- Cooling housing on the side of a rover's sensor box. It holds a fan and a heat sink on its outside.
- Datum: its centre on the box's wall; x fore and aft, y up.
- The wall has M4 nuts at x = ±56, y = ±52, and a 100 × 80 mm air window about the centre.
- Fan: 50 mm square, 46 mm bore, screw holes at 40 mm pitch; two M3 screws on a diagonal hold it.
- Heat sink: 30 × 48 mm, two M3 screws 40 mm apart along its length.
- A camera looks out of the wall from y = 73 upward, and the deck is at y = −84.
- Two M4 screw heads, 7.6 mm across, stand on the wall at x = 69.5, y = −12 and 34, and must be cleared.
- Dust and drips; people grab the sensor head.
- Two on each rover; six a year are needed.

People grab the sensor head, so I want a stiff shell, and six a year pay for no tooling. It is milled from 6061 plate in two set-ups: 160 × 120 × 28 mm with 3 mm walls and a 3 mm face.

The pocket is 25 mm deep, room for the air to spread from the window to the fan, for the fan's lead and for the wall's screw heads. It is cross-shaped: the four corners stay solid, with about 7 mm of metal between each screw hole and the pocket. The M4 screws go through the full 28 mm, so tightening them can't bend the face.

The fan sits at x = 14 over a 46 mm hole, and the heat sink at x = −29, 3 mm from it. Both lie over the window. Their M3 threads are cut in the face itself. The top edge, at y = 60, stays below the camera.

The part in build123d (millimetres):

```python
"""Side pod."""

from build123d import *

LEFT = (1, 0, 0)
HANGING = (Align.CENTER, Align.CENTER, Align.MAX)
CLEAR = {3: 3.4, 4: 4.5, 5: 5.5, 6: 6.6, 8: 9, 10: 11}


def grid(us, vs):
    return [(u, v) for u in us for v in vs]


def pm(size, middle=0):
    return (middle - size, middle + size)


POD = (160, 120, 28)
POD_WALL = 3
POD_R = 4
POD_SCREWS, POD_BOSS = grid(pm(56), pm(52)), 10
FAN, FAN_Y, FAN_PITCH, SINK, SINK_Y = 50, 14, 40, (30, 48, 13), -29


def on_z(z, points, way=1):
    return [Location(Plane((x, y, z), x_dir=LEFT, z_dir=(0, 0, way))) for x, y in points]


def moved(points, by):
    return [(u + by[0], v + by[1]) for u, v in points]


def holes(places, d, depth):
    with Locations(*places):
        Cylinder(d / 2, depth, align=HANGING, mode=Mode.SUBTRACT)


def slab(plane, width, height, radius, thick, at=(0, 0), mode=Mode.ADD):
    """A rectangle with round corners, raised from a plane."""
    with BuildSketch(plane) as outline:
        with Locations(at):
            RectangleRounded(width, height, radius)
    extrude(outline.sketch, thick, mode=mode)


def shape(plane, corners):
    """A sketch through corners (u, v), or (u, v, radius) where one is rounded."""
    with BuildSketch(plane) as outline:
        Polygon(*[corner[:2] for corner in corners], align=None)
        for u, v, radius in (corner for corner in corners if len(corner) == 3):
            fillet(outline.vertices().sort_by_distance((u, v, 0))[0], radius)
    return outline.sketch


def plate(plane, corners, thick, mode=Mode.ADD):
    extrude(shape(plane, corners), thick, dir=plane.z_dir, mode=mode)


POD_ROOM = (POD[0] - 2 * POD_WALL, POD[1] - 2 * POD_WALL, POD[2] - POD_WALL)
FAN_HOLES, SINK_HOLES = moved(((-FAN_PITCH / 2,) * 2, (FAN_PITCH / 2,) * 2), (FAN_Y, 0)), grid((SINK_Y,), pm(SINK[1] / 2 - 4))


def pod_pocket():
    """The room in a pod: a cross, which leaves meat in the corners for its screws."""
    x, y = POD_ROOM[0] / 2, POD_ROOM[1] / 2
    u, v = POD_SCREWS[-1][0] - POD_BOSS / 2, POD_SCREWS[-1][1] - POD_BOSS / 2
    quarter = [(x, v - 4, 7), (u - 4, v - 4, 3), (u - 4, y, 7)]
    return quarter + [(-a, b, r) for a, b, r in quarter[::-1]] + [(-a, -b, r) for a, b, r in quarter] + [(a, -b, r) for a, b, r in quarter[::-1]]


def make_side_pod():
    with BuildPart() as pod:
        slab(Plane.XY, *POD[:2], POD_R, POD[2])
        plate(Plane.XY, pod_pocket(), POD_ROOM[2], Mode.SUBTRACT)
        holes(on_z(POD[2], POD_SCREWS), CLEAR[4], POD[2])
        holes(on_z(POD[2], [(FAN_Y, 0)]), FAN - 4, POD_WALL)
        holes(on_z(POD[2], FAN_HOLES + SINK_HOLES), 3, POD_WALL)
    return pod.part


result = make_side_pod(*())
```
